On a pneumatic slide, this part links the piston rod to the moving table and offers a mounting face for loads. Measure x from the table's centre line and z from the slide's underside. The table's end has M5 threads with 7 mm centring sleeves at x = ±9, z = 33.5. The rod ends at x = -22.7, z = 13.4, flush with the table's end; its nose is 7.3 mm across and has an M5 thread. It pushes with 188 N and pulls with 158 N. Loads need five M5 threads with 7 mm centring seats, in a cross of 10 mm pitch about x = 0, z = 20, and nothing may stand proud of that face. The slide behind is 66 mm wide, from x = -39.5, and 39.5 mm high; left of x = -26.5, over the cylinder, its top drops to z = 31 and curves down at a radius of 15.4 mm to z = 21.5 at the left side. Yearly need: 200.

The rod pushes 24 mm away from the nearer table screw, so the plate works in bending: 188 N x 24 mm = 4.5 N m. At 12 mm thick that stays under 10 MPa, so milled 6061 is ample. The thickness really comes from the screw heads. They sink 5.2 mm to lie below the load face, and at least 5.2 mm remains under them after the seats on the back.

The rod's nose has only about 22 mm² of face round its thread, which would dent aluminium when the screw is tightened. A seat 10.2 mm across and 1 mm deep takes a steel washer there and spreads the load over about 55 mm².

Sleeve seats on the back locate the plate on the table, while the rod's hole has 0.5 mm of play, so the rod finds its own line. The outline stays just inside the slide's. Two counterbored 4.5 mm holes complete the face, at x = ±10, z = 10.

The model, in build123d:

```python
"""Front plate."""

import math
from collections import namedtuple
from build123d import *

PITCH = {3: 0.5, 4: 0.7, 5: 0.8, 6: 1.0, 8: 1.25}
CLEAR = {3: 3.4, 4: 4.5, 5: 5.5, 8: 9.0}
COUNTERBORE = {3: 6.0, 4: 7.8, 5: 9.4, 8: 14.5}
SLEEVE = {7: (5.3, 3.0), 5: (3.2, 2.4)}  # centring sleeves by outside diameter: bore, length
DRILL_POINT = 140
BORE_AT = (-22.7, 13.4)
GRID = 10.0
PLATE_T = 12.0
PLATE_LEFT = -38.5
PLATE_HALF = 26.2
PLATE_Z = (2.5, 39.2)
PLATE_ARC = [(-PLATE_HALF, 30.0), (-33.5, 28.1), (PLATE_LEFT, 23.0)]
PLATE_CROSS_Z, PLATE_SCREWS = 20.0, [(-9.0, 33.5), (9.0, 33.5)]
ROD_WASHER = (5.3, 10.0, 1.0)
SIDES = {"+X": (0, 90, 0), "-X": (0, -90, 0), "+Y": (-90, 0, 0), "-Y": (90, 0, 0), "+Z": (0, 0, 0), "-Z": (180, 0, 0)}
HIGH = (Align.CENTER, Align.CENTER, Align.MAX)


def at(x, y, z, side="+Z", turn=0):
    """A place whose z axis looks out of that side."""
    return Location((x, y, z), SIDES[side]) * Rot(0, 0, turn)


def on_y(y, points):
    return [(x, y, z) for x, z in points]


Holes = namedtuple("Holes", "name side points cuts angle", defaults=[DRILL_POINT])
Cut = namedtuple("Cut", "kind d depth pitch", defaults=[0])


def drilled(d, depth):
    return [Cut("drill", d, depth)]


def tapped(d, depth, pitch=None, on_to=None):
    pitch = pitch or PITCH[d]
    return [Cut("drill", round(d - pitch, 1), on_to or depth + 3 * pitch), Cut("tap", d, depth, pitch)]


def tapped_through(d, wall, pitch=None):
    return tapped(d, wall + 2 * (pitch or PITCH[d]), pitch, on_to=wall + 0.5)


def sunk(d, depth):
    return [Cut("flat", d, depth)]


def for_screw(d, wall, sink=0):
    return drilled(CLEAR[d], wall + 0.5) + (sunk(COUNTERBORE[d], sink) if sink else [])


def seat(d, depth):
    return [Cut("seat", d, depth)]


def sleeve_seat(d=7, coat=0.0):
    return seat(d + coat, SLEEVE[d][1] / 2 + 0.1)


def cut_holes(table):
    """Sinks a table of holes into the piece that is being built."""
    for holes in table:
        with Locations(*[at(*point, holes.side) for point in holes.points]):
            for cut in holes.cuts:
                r = cut.d / 2
                if cut.kind == "chamfer":
                    Cone(r - cut.depth - 0.3, r, cut.depth + 0.3, align=HIGH, mode=Mode.SUBTRACT)
                    continue
                Cylinder(r, cut.depth, align=HIGH, mode=Mode.SUBTRACT)
                if cut.kind == "drill":
                    with Locations((0, 0, -cut.depth)):
                        Cone(0, r, r / math.tan(math.radians(holes.angle / 2)), align=HIGH, mode=Mode.SUBTRACT)


def near(sketch, *points):
    """The corners of a sketch that lie next to these points."""
    return [min(sketch.vertices(), key=lambda v: math.hypot(v.X - x, v.Y - y)) for x, y in points]


BACK = (0, 1, 0)


def front_plate_outline():
    with BuildSketch(Plane.XZ) as outline:
        with BuildLine():
            Polyline(PLATE_ARC[2], (PLATE_LEFT, PLATE_Z[0]), (PLATE_HALF, PLATE_Z[0]), (PLATE_HALF, PLATE_Z[1]), (-PLATE_HALF, PLATE_Z[1]), PLATE_ARC[0])
            ThreePointArc(*PLATE_ARC)
        make_face()
        fillet(near(outline, PLATE_ARC[0]), 1.7)  # the cutter's radius
    return outline.sketch


PLATE_SINK = 5.2
PLATE_HOLES = [
    Holes("load screws", "-Y", [(GRID * i, 0, PLATE_CROSS_Z + GRID * k) for i, k in ((0, 1), (-1, 0), (0, 0), (1, 0), (0, -1))], tapped_through(5, PLATE_T) + sleeve_seat()),
    Holes("lower bores", "-Y", [(s * GRID, 0, PLATE_CROSS_Z - GRID) for s in (-1, 1)], for_screw(4, PLATE_T, 8)),
    Holes("table and rod screws", "-Y", on_y(0, [*PLATE_SCREWS, BORE_AT]), for_screw(5, PLATE_T, PLATE_SINK)),
    Holes("table sleeves", "+Y", on_y(PLATE_T, PLATE_SCREWS), sleeve_seat()),
    Holes("rod washer", "+Y", on_y(PLATE_T, [BORE_AT]), seat(ROD_WASHER[1] + 0.2, ROD_WASHER[2])),
]

with BuildPart() as plate:
    extrude(front_plate_outline(), amount=PLATE_T, dir=BACK)
    cut_holes(PLATE_HOLES)

result = plate.part
```
